When a motor's holding brake closes, its disc is squeezed against a fixed face. That face is this part. It takes 1,160 N along the axis and 17.5 N m of torque, at up to 120 °C and in dry lining dust.

Use the face toward the disc as datum, and count angles from the middle of the cable duct. The lining bears between 90 and 112 mm diameter. Three spacers, 10 mm across, meet the datum face on a 124 mm circle at 60° and every 120°; an M5 screw runs through each into the magnet behind. A splined hub, 68 mm across, turns in the middle. The cable socket that must pass is 12 x 38 mm, centred at radius 67.5.

On the far side the motor's winding begins 6.6 mm from the datum, so the part and its screw heads must stay within 6 mm. Outside room is 150 mm. We build 1,500 brakes a year.

Little axial room and a flat friction face lead to a ground plate: S355, laser-cut, drilled and countersunk, then ground on both faces.

It is 4.6 mm thick. That holds the 3.1 mm head of a countersunk M5 screw flush, and leaves 2 mm to the winding. The countersinks are 11.2 mm across, on the 124 mm circle, so 2.4 mm of metal remains to the 140 mm rim. Each screw carries 1,160 / 3 = 387 N from the springs.

The bore is 76 mm, which gives the hub's teeth 4 mm all round and stays well inside the lining's 90 mm. The notch for the socket is 41 mm wide and starts 60 mm from the axis, 4 mm outside the lining, so the friction track is unbroken.

The model, in FreeCAD:

```python
"""Brake plate. The fixed face that the disc is pressed against.
z = 0 is the countersunk face, toward the winding (the front); the datum face is at z = 4.6, toward the disc (the rear). +x points to the middle of the cable duct"""

import math
import FreeCAD as App
import Part
from FreeCAD import Vector

CLEAR = {3: 3.4, 4: 4.5, 5: 5.5, 6: 6.6, 8: 9}
SINK_M5 = 11.2  # ISO 10642
DUCT_R = 67.5
DUCT_T = 12
DUCT_CORNER = 3
SOCKET_W = 38
SOCKET_ROOM = 1.5
WINDOW = (DUCT_T + 2 * SOCKET_ROOM, SOCKET_W + 2 * SOCKET_ROOM, DUCT_CORNER + SOCKET_ROOM)
BRAKE_NOTCH_R = 5.5
BRAKE_D = 140
PLATE_T = 4.6
PLATE_BORE = 76
BRAKE_PCD = 124
SPACER_ANGLE = 60


def polar(radius, angle):
    return radius * math.cos(math.radians(angle)), radius * math.sin(math.radians(angle))


def circle_of(pcd, count, first=0):
    return [polar(pcd / 2, first + 360 * k / count) for k in range(count)]


SPACERS = circle_of(BRAKE_PCD, 3, SPACER_ANGLE)


def ring(outside, inside, length):
    """A plain ring from z = 0."""
    return Part.makeCylinder(outside / 2, length).cut(Part.makeCylinder(inside / 2, length))


BRAKE_NOTCH_X = DUCT_R - WINDOW[0] / 2


def brake_notch():
    notch = Part.makeBox(WINDOW[1], WINDOW[1], PLATE_T, Vector(BRAKE_NOTCH_X, -WINDOW[1] / 2, 0))
    corners = [
        e for e in notch.Edges
        if e.BoundBox.ZLength > PLATE_T / 2 and abs(e.CenterOfMass.x - BRAKE_NOTCH_X) < 0.01
    ]
    return notch.makeFillet(BRAKE_NOTCH_R, corners)


plate = ring(BRAKE_D, PLATE_BORE, PLATE_T)
plate = plate.cut(brake_notch())

hole_r = CLEAR[5] / 2
sink_r = SINK_M5 / 2
for x, y in SPACERS:
    plate = plate.cut(Part.makeCylinder(hole_r, PLATE_T, Vector(x, y, 0)))
    # 90 degree countersink: as deep as the radius shrinks
    plate = plate.cut(Part.makeCone(sink_r, hole_r, sink_r - hole_r, Vector(x, y, 0)))

result = plate.removeSplitter()
Part.show(result)
```
